A flowmeter shows how much nitrogen enters a cabinet: a ball floats higher in a clear tube as flow rises. Design the tube. Heights count from the floor of the meter body's cup.

- Foot: a socket 9 mm in diameter and 4.5 deep, fed with gas from below. It must seal there with an O-ring of 6.5 x 1.5 mm and pull out for cleaning.
- Around it: a pressure-tight clear cover, 15.8 mm inside at its narrowest, roof at 108.5 mm. Gas leaves over the tube's top and returns down outside it, into a 3 mm hole in the cup's floor, centred 7.5 mm from the tube's axis, which must stay open.
- A stop 9.4 mm high stands on the tube, 0.6 mm below the roof, with a tongue 6.4 mm wide and 3.5 long in the bore.
- Float: a 6 mm stainless ball of 0.88 g.
- Read up to at least 20 L/min of free nitrogen at 1 bar gauge. Supply may reach 3.5 bar.
- 2,000 a year.

Gas at the same pressure stands inside and outside, so the tube carries almost no load; clarity and an accurate bore matter. Polycarbonate, injection moulded round core pins, gives both, and the taper doubles as draft.

The tube is 12 mm outside and ends at 98.5 mm, where the stop stands. The bore widens from 6.2 to 7.35 mm. At the top mark the gap round the ball is 12.8 mm². The ball's weight balances about 307 Pa, hence 16 m/s, which makes about 25 L/min of free gas. Calibration is still to be tested.

Below the taper the bore steps down to 3.6 mm, and the ball rests on that edge. From there it can rise 72.5 mm.

Twenty-five short arcs at 2.7 mm pitch, every fifth one longer, are moulded 0.5 mm deep and printed.

The 8.8 mm foot has a groove 6.5 mm in diameter and 2 wide. In the 9 mm socket this squeezes the O-ring by 17%.

The model, in CadQuery:

```python
"""Taper tube. Carries the scale, about 5 to 25 L/min of nitrogen supplied at 1 bar, and is pushed in with it to the front.
The ball rests on the step in the bore; an O-ring seals and holds the foot.
z counts from 24.5 below the floor of the meter body's cup."""

import cadquery as cq

CUP_FLOOR = 24.5
SOCKET_D = 9
SOCKET_Z = 20
TUBE_D = 12
TUBE_TOP = 123
BALL_Z = 44
TAPER = (6.2, 7.35)
TICKS = 25
TICK_Z = 50
TICK_PITCH = 2.7
TICK_DEEP = 0.5


def turned(*points):
    """A solid of revolution about z from (radius, z) points."""
    return cq.Workplane("XZ").polyline(points).close().revolve(360, (0, 0, 0), (0, 1, 0))


TUBE_BORE = [(2, SOCKET_Z + 0.3), (1.8, BALL_Z - 2.4), (TAPER[0] / 2, BALL_Z - 2.4), (TAPER[1] / 2, TUBE_TOP)]

foot, groove = SOCKET_D / 2 - 0.1, 3.25
marks = [(TUBE_D / 2, TICK_Z + k * TICK_PITCH) for k in range(TICKS)]
part = turned(*TUBE_BORE, (TUBE_D / 2, TUBE_TOP), (TUBE_D / 2, CUP_FLOOR), (foot, CUP_FLOOR), (foot, CUP_FLOOR - 1), (groove, CUP_FLOOR - 1),
              (groove, CUP_FLOOR - 3), (foot, CUP_FLOOR - 3), (foot, TUBE_BORE[0][1]))
for arc, row in ((60, marks), (100, marks[4::5])):
    ticks = (
        cq.Workplane("XZ")
        .pushPoints(row)
        .polygon(4, 2 * TICK_DEEP)
        .revolve(arc, (0, 0, 0), (0, 1, 0))
        .rotate((0, 0, 0), (0, 0, 1), -90 - arc / 2)
    )
    part = part.cut(ticks)
line = (
    cq.Workplane("XY", origin=(0, -TUBE_D / 2, TICK_Z))
    .polygon(4, 2 * (TICK_DEEP - 0.1))
    .extrude((TICKS - 1) * TICK_PITCH)
)

result = part.cut(line)
```
